The pinion of a rotary table has ten loose cylinders for teeth, and this is one of them; 2,000 are needed a year.

- Each end turns in a closed needle cup for a 12 mm shaft. The needles run straight on this part, and each cup has room for 8.3 mm of it.
- The bottoms of the two cups are 46.2 mm apart. The part must float a little between them, and is held by nothing else.
- The middles of the needles are 39.6 mm apart.
- A steel gear of 450 HB, 17 mm wide, pushes near the middle with up to 3.7 kN, at a pressure of about 1,260 MPa.
- Seals with rubber lips are slid over the ends at assembly.
- Greased, and reversing often.

The needles use this part as their inner raceway, so it needs bearing hardness and a ground surface. I take 100Cr6, hardened through to 62 HRC. It also has to outlast the softer gear that rolls on it.

The shape is a plain cylinder, 12 mm across and 45.5 long. That leaves 0.7 mm of float between the cups, so it can neither jam when warm nor leave the needles. Without grooves or shoulders it can be turned from bar and ground centreless, one after another.

As a beam on the needles it sees 3,700 N x (39.6 / 4 - 17 / 8) mm = 28.8 Nm. In a 12 mm round that is 170 MPa, low for this steel even though the bending reverses as the roller turns.

Both ends are chamfered 0.5 mm, so that they enter the cups and do not cut the seal lips.

CAD program (build123d, mm):

```python
"""Roller. One tooth of the pinion; it spins freely in a needle cup at each end."""

from build123d import *

EDGE = 0.5  # lead-ins and broken edges
ROLLER_D = 12
CHEEK_H = 25
CUP_END = 1.7
CUP_SET = 0.2
ROLLER_FLOAT = 0.7
ROLLER_L = round(2 * (CHEEK_H - CUP_SET - CUP_END) - ROLLER_FLOAT, 1)
UP = (Align.CENTER, Align.CENTER, Align.MIN)

with BuildPart() as roller:
    Cylinder(ROLLER_D / 2, ROLLER_L, align=UP)
    chamfer(roller.edges().filter_by(GeomType.CIRCLE), EDGE)

result = roller.part
```
